In this benchtop parts washer, greasy parts lie on a loose shelf above the cleaner. Design the support under one long edge of that shelf; a second one faces it on the opposite wall. Heights count from the bench.

- **Tank wall:** 1 mm steel, flat over 308 mm between its corners, leaning in by 0.5 degrees toward the floor. It must stay leak-tight.
- **Shelf:** stands on its turned-down lip, 1.25 mm thick and straight for 272 mm, at 125 mm. The lip is 2.2 mm from the wall when centred and 4.3 mm when pushed across. The shelf lifts out without tools.
- **Load:** 100 N, at worst all on one support.
- **Fluid:** water-based cleaner, up to about 122 mm.
- **Room:** above 100 mm, and within 20 mm of the wall, to stay clear of the pump.

We need 40,000 a year.

The shelf needs a narrow step on a wall that may not leak. I use an angle of 1 mm DC01 from a progressive die. Spot welds hold it without a hole, which matters because the fluid reaches its lower part. It is powder coated with the tank.

The top leg is 14 mm deep. With the shelf pushed across, the lip's inner face is 4.3 + 1.25 = 5.6 mm from the wall, so about 8 mm is left. If only 100 mm of the lip bears, 100 N x 5.6 mm over a section of 100 x 1² / 6 = 16.7 mm³ gives 34 N/mm², about a quarter of the steel's lowest yield.

The other leg hangs 18 mm down, which leaves a flat lap for the welds below the bend. It leans by the wall's 0.5 degrees, so it lies flat against it. At 308 mm long, the angle fills the flat of the wall and carries the whole straight part of the lip. The free corners are rounded to 3 mm.

The part in CadQuery (millimetres):

```python
"""Ledge. z = 0 is its top face, 124.9 mm above the bench before coating; y = 0 is the wall's inner face at that height, and the shelf lies toward -y."""

from math import cos, radians, sin, tan
import cadquery as cq

T = 1  # sheet of the ledge, as thick as the tank's
TANK_L = 398
TANK_R = 45
TAPER = 0.5
LEDGE_L = TANK_L - 2 * TANK_R
LEDGE_W = 14
LEDGE_H = 18


def lean(height, angle=TAPER):
    return height * tan(radians(angle))


width = LEDGE_L
thickness = T
end_r = 3
bend_r = 1.5 * thickness

# half the sheet, square to the leaning leg
dy = thickness / 2 * cos(radians(TAPER))
dz = thickness / 2 * sin(radians(TAPER))
half = thickness / 2 / cos(radians(TAPER))  # the same, measured level
foot = -T / 2 - lean(LEDGE_H)

profile = [
    (-LEDGE_W, 0),
    (-T / 2 + half, 0),
    (foot + dy, -LEDGE_H - dz),
    (foot - dy, -LEDGE_H + dz),
    (-T / 2 - lean(T) - half, -T),
    (-LEDGE_W, -T),
]

strip = cq.Workplane("YZ").polyline(profile).close().extrude(width / 2, both=True)

# the bend, outside and inside
strip = strip.edges(cq.selectors.NearestToPointSelector((0, 0, 0))).fillet(bend_r + thickness / 2)
strip = strip.edges(cq.selectors.NearestToPointSelector((0, -T, -T))).fillet(bend_r - thickness / 2)

# the corners of both free edges
strip = strip.edges().filter(lambda e: abs(e.Length() - thickness) < 0.01).fillet(end_r)

result = strip
```
